- Innermost cylinder of one pole in a vacuum capacitor, standing on a copper post. Datum: the underside of its foot, z = 0.
- Post: a 9.97 mm step centres the foot. The seat around it is flat to 12.37 mm diameter, and the foot is brazed there at 870 °C.
- Opposite pole: a cylinder of 17.8 mm bore surrounds this part from z = 2.0 up. Its floor is at z = 19.7. The gap to it must supply 19.2 pF.
- Voltage: 5 kV peak across that gap. Centring errors take up to 0.1 mm, and at least 0.3 mm must remain.
- Current: radio frequency, 13.56 MHz, in a skin of about 0.018 mm.
- Gas inside the cylinder must be able to leave through the foot while the body is pumped out.
- Needed: 6,000 a year, at low cost and low mass.

A gap of 0.3 mm plus 0.1 mm of error makes 0.4 mm nominal, so the outside diameter is 17.0 mm. For 19.2 pF the overlap is 19.2·ln(17.8/17.0)/(2π·0.00885) = 15.9 mm. The cylinder therefore ends at z = 17.9, 1.8 mm short of the opposite floor.

Oxygen-free copper conducts well and is clean in vacuum. A 0.2 mm wall is already eleven skins thick, so more would only add mass. The shape is a cup deep-drawn from sheet. Its blank is about 39 mm across, 2.3 times the cup, so it takes more than one draw. The corner is 0.8 mm outside and 0.6 mm inside, three times the sheet.

The floor is pierced to 10 mm, 0.03 mm over the step. Eight 1 mm vents on a 13.6 mm circle start just outside the seat, so the braze joint stays whole. Both edges of the open end are rounded to 0.09 mm, almost a full round, because a sharp edge would emit electrons.

The part in FreeCAD (millimetres):

```python
"""Upper electrode A."""

import math

import FreeCAD as App
import Part
from FreeCAD import Vector

TUBE_L = 21
CAP_H = 5
FOIL = 0.05
CUPS = 12
FIRST_CUP_D = 16.8  # mean diameter
CUP_T = 0.2
CUP_R = 0.8
TIP_R = 0.09  # on both edges, so that no corner emits
GAP = 0.4  # 12.5 kV/mm at the test voltage
OVERLAP = 15.9  # 285 pF in the capacitor's eleven gaps, 19.2 pF of it in this part's
VENTS, VENT_D = 8, 1  # in each foot, for pumping the inner gaps
VENT_OUT = 1.8  # from the foot's hole, beyond the edge of its seat
FIRST_FOOT_HOLE = 10
FLOOR_Z, STEP = 2, 0.6  # the post's floor, from the capacitor's end face, and the rise from each of its seats to the next
SEATS = CUPS // 2
TUBE_Z = CAP_H + FOIL
LENGTH = TUBE_L + 2 * TUBE_Z
TIP_Z = (LENGTH + OVERLAP) / 2


def electrode_d(n):
    """Outside diameter of an electrode."""
    return FIRST_CUP_D + CUP_T + 2 * n * (CUP_T + GAP)


def foot_hole(seat):
    """The hole in the foot of the electrode on a seat; seats are counted outward from 0."""
    return FIRST_FOOT_HOLE + 4 * seat * (CUP_T + GAP)


def vent_r(seat):
    return foot_hole(seat) / 2 + VENT_OUT


def seat_z(seat):
    """From the capacitor's end face, on this electrode's side, to a seat on the post."""
    return FLOOR_Z + (SEATS - seat) * STEP


def rounded_cylinder(r, height, corner, z=0):
    """A cylinder with its lower edge rounded."""
    body = Part.makeCylinder(r, height, Vector(0, 0, z))
    return body.makeFillet(corner, [e for e in body.Edges if e.CenterOfMass.z < z + 0.001])


def cup(d, height, wall, corner, hole):
    """A drawn cup with a pierced floor, open toward +z."""
    outside = rounded_cylinder(d / 2, height, corner)
    inside = rounded_cylinder(d / 2 - wall, height, corner - wall, wall)
    pierced = Part.makeCylinder(hole / 2, 3 * wall, Vector(0, 0, -wall))
    return outside.cut(inside).cut(pierced)


def make_electrode(n):
    """A cup whose floor is pierced out to a flat foot, which is brazed to its own seat."""
    height = TIP_Z - seat_z(n // 2)
    part = cup(electrode_d(n), height, CUP_T, CUP_R, foot_hole(n // 2))
    part = part.makeFillet(TIP_R, [e for e in part.Edges if e.CenterOfMass.z > height - 0.001])
    r = vent_r(n // 2)
    for i in range(VENTS):
        a = 2 * math.pi * i / VENTS
        vent = Part.makeCylinder(VENT_D / 2, 3 * CUP_T, Vector(r * math.cos(a), r * math.sin(a), -CUP_T))
        part = part.cut(vent)
    return part


result = make_electrode(0)
Part.show(result)
```
